We need the lid of a greased gear case; it also carries the motor. Datum: the output axis on the gasket face, x towards the layshaft, z up.

- Case rim: radius 43 mm about x = 0 and x = 45. M5 threads at x = 0 and 45, y = ±47; 4 mm dowels at x = 22.5, y = ±47.
- Motor: on x = 0, its face at z = 12. Pilot 25 mm, 2 mm deep; four M5 threads, 8 mm deep, on a 40 mm circle at 45°. Its pinion, 17.6 mm across, is already fitted and must pass.
- Layshaft: at x = 45, in a 608 bearing (22 x 7 mm) between z = 0 and 7, with up to 300 N radially. The bearing stays on the shaft when the lid is lifted off by hand.
- Speed sensor: M8 x 1, upright at x = 71.

A gear wheel turns 3.4 mm below the gasket face. Quantity: 80 a year.

The motor's pilot and the layshaft's bearing must stay 45 mm apart, or the gears bind. So I mill the cover from 6061-T6 and cut everything that locates from the gear side in one set-up; the second only faces it to 12 mm. The outline follows the case, with its edge 7 mm from each screw's centre.

The motor's screws go in from below, where the wheel runs close. Their counterbores are 6 mm deep, so the 5 mm heads stay 1 mm under the face, and an M5 x 12 still reaches 6 mm into the motor.

The bearing's seat is 7.3 mm deep, which gives the shaft 0.3 mm of float. A relief of 16 mm, 1 mm deeper, keeps the floor off the inner ring and leaves 3.7 mm of metal above. A 0.5 mm lead-in and dowel holes of 4.02 mm let the cover slide on by hand. The 25 mm bore runs right through and lets the pinion pass.

The part in CadQuery (millimetres):

```python
"""Gear cover."""

import math
import cadquery as cq

CLEAR = {3: 3.2, 4: 4.5, 5: 5.5, 6: 6.6, 8: 9}  # clearance holes
CENTRES = 45  # spindle and rotor to the layshaft
LAY_BEARING = (8, 12.5, 22, 7)  # 608-2RS C3
SLIP = 0.02
LAY_FLOAT = 0.3
CASE_R = 43
CASE_BLEND = 12
RAIL_Y, RAIL_EDGE = 47, 7  # the screws' line beside the gears, and the metal round them
COVER_T = 12
DOWEL_D = 4
MOTOR_PILOT_D = 25
MOTOR_PCD = 40
MOTOR_SCREW_GRIP = 6
MAGNET_R = 26
SENSOR_D = 8
CASE_SCREWS = [(x, y) for x in (0, CENTRES) for y in (-RAIL_Y, RAIL_Y)]
DOWELS = [(CENTRES / 2, y) for y in (-RAIL_Y, RAIL_Y)]


def case_outline():
    """Gear case and cover from above: a wall round both wheels, and a rail for the screws on each side."""
    # centre of the blend between wall and rail, outward from the wheel's axis
    wall, rail = CASE_R + CASE_BLEND, RAIL_EDGE + CASE_BLEND
    by = (wall**2 + RAIL_Y**2 - rail**2) / (2 * RAIL_Y)
    bx = math.sqrt(wall**2 - by**2)
    # where the blend meets the wall and the rail's corner
    wx, wy = bx * CASE_R / wall, by * CASE_R / wall
    rx, ry = bx * RAIL_EDGE / rail, RAIL_Y + (by - RAIL_Y) * RAIL_EDGE / rail
    edge = RAIL_Y + RAIL_EDGE
    return (
        cq.Workplane("XY")
        .moveTo(CENTRES, edge)
        .lineTo(0, edge)
        .tangentArcPoint((-rx, ry), relative=False)
        .tangentArcPoint((-wx, wy), relative=False)
        .threePointArc((-CASE_R, 0), (-wx, -wy))
        .tangentArcPoint((-rx, -ry), relative=False)
        .tangentArcPoint((0, -edge), relative=False)
        .lineTo(CENTRES, -edge)
        .tangentArcPoint((CENTRES + rx, -ry), relative=False)
        .tangentArcPoint((CENTRES + wx, -wy), relative=False)
        .threePointArc((CENTRES + CASE_R, 0), (CENTRES + wx, wy))
        .tangentArcPoint((CENTRES + rx, ry), relative=False)
        .tangentArcPoint((CENTRES, edge), relative=False)
        .close()
    )


BEARING_RELIEF_D, BEARING_RELIEF = 16, 1  # keeps a seat's floor off the inner ring


def bearing_seat(diameter, deep):
    """The room of a layshaft bearing above z = 0, with its lead-in and its relief."""
    r, relief = diameter / 2, BEARING_RELIEF_D / 2
    return (
        cq.Workplane("XZ")
        .polyline([
            (0, 0),
            (r + 0.5, 0),
            (r, 0.5),
            (r, deep),
            (relief, deep),
            (relief, deep + BEARING_RELIEF),
            (0, deep + BEARING_RELIEF),
        ])
        .close()
        .revolve(360, (0, 0, 0), (0, 1, 0))
    )


cover = (
    case_outline()
    .extrude(COVER_T)
    .faces("<Z")
    .workplane(origin=(0, 0, 0))  # all from the gear side
    .pushPoints([(0, 0)])
    .hole(MOTOR_PILOT_D)
    .polarArray(MOTOR_PCD / 2, 45, 360, 4)
    .cboreHole(CLEAR[5], 10, COVER_T - MOTOR_SCREW_GRIP)
    .pushPoints([(CENTRES + MAGNET_R, 0)])  # M8 x 1 for the sensor
    .hole(SENSOR_D)
    .pushPoints(CASE_SCREWS)
    .hole(CLEAR[5])
    .pushPoints(DOWELS)
    .hole(DOWEL_D + SLIP)
)
# seat of a 608
cover = cover.cut(bearing_seat(LAY_BEARING[2], LAY_BEARING[3] + LAY_FLOAT).translate((CENTRES, 0, 0)))

result = cover
```
